The housing of a screw drive has an opening in its top, with a coupling turning at 3,000 rpm beneath. Somebody who rests a hand on the housing mustn't sink into it. The depot must still be able to loosen the coupling's two clamp screws with a key, without removing anything.

Take the middle of the opening as the datum. It's 42 wide and 44 long, in a flat face 60 wide. The motor's flange is 32 away at one end, and the housing ends 46 away at the other. The screw's axis runs lengthwise, 30 below the face. The coupling is 32 across. Its clamp screws sit 12 towards the motor and 10 the other way, and lie 11 off the axis. The housing's two sides are open too, each 40 high and 44 long, level with the coupling. The machine's head passes 3 from one of them.

200 a year, for a hire machine that gets knocked about.

A flat plate is enough for the top: 2 mm steel DC01, laser-cut, tumbled to take off the edges, and powder-coated. It measures 46 x 64 mm, so it covers the opening and ends flush with the motor's flange.

Four M3 screws at ±18 and ±27 mm hold it, 5 mm beyond the opening's ends where the housing is solid.

Two 8 mm holes on the middle line let the key in, one 12 mm towards the motor and one 10 mm the other way, each level with a clamp screw. The screws lie 11 mm off the axis, so with the coupling turned to suit, the key goes in at a slant of about 20 degrees. Pushing the machine's bridge, which the screw drives, along by hand turns the coupling.

One window over both screws, 22 x 34 mm, would be too big. It would stop a palm, but at 22 mm wide it would let a whole finger through, and the coupling is only 14 mm below the plate. The 8 mm holes keep a finger out.

The plate does nothing for the housing's open sides, where fingers curled over the edge can reach the coupling. Each side needs a plastic cap bonded into its opening before the machine runs, flush so that the head clears it, and at most 8 mm deep, because the heads of the screws that hold the housing down begin 9.75 mm in, and the coupling 14 mm. Anyone using the key must switch off first. The model below lacks the side caps.

CAD program (build123d, mm):

```python
"""Coupling guard."""

from build123d import *

RIGHT, LEFT, BACK, FRONT, UP, DOWN = (Vector(v) for v in ((1, 0, 0), (-1, 0, 0), (0, 1, 0), (0, -1, 0), (0, 0, 1), (0, 0, -1)))
METRIC = {2: (0.4, 2.4, 4.4, 3.8, 1.5), 2.5: (0.45, 2.9, 5.2, 4.5, 2), 3: (0.5, 3.4, 6.5, 5.5, 2.5), 4: (0.7, 4.5, 8, 7, 3),
          5: (0.8, 5.5, 10, 8.5, 4), 6: (1, 6.6, 11, 10, 5), 8: (1.25, 9, 14.5, 13, 6), 12: (1.75, 13, 20, 18, 10)}
SHEET = 2
GUARD_W = 46
GUARD_L = 64
GUARD_SCREWS = [(x, z) for x in (-18, 18) for z in (-27, 27)]
KEY_HOLES, KEY_HOLE_D = [(0, 12), (0, -10)], 8  # level with the coupling's clamp screws, the first towards the motor; too small for a finger


def rounds(points, way, d, length, mode=Mode.ADD):
    """Cylinders that start at the points and run that way."""
    with Locations(*[Plane(origin=p, z_dir=way).location for p in points]):
        Cylinder(d / 2, length, align=(Align.CENTER, Align.CENTER, Align.MIN), mode=mode)


def drilled(points, way, d, depth):
    rounds(points, way, d, depth, Mode.SUBTRACT)


def cleared(points, way, m, depth, sink=0):
    """Clearance holes for screws, counterbored by sink."""
    drilled(points, way, METRIC[m][1], depth)
    if sink:
        drilled(points, way, METRIC[m][2], sink)


def at_z(z, points):
    return [(x, y, z) for x, y in points]


with BuildPart() as guard:
    with BuildSketch():
        RectangleRounded(GUARD_W, GUARD_L, 3)
    extrude(amount=SHEET)
    drilled(at_z(0, KEY_HOLES), UP, KEY_HOLE_D, SHEET)
    cleared(at_z(0, GUARD_SCREWS), UP, 3, SHEET)

result = guard.part
```
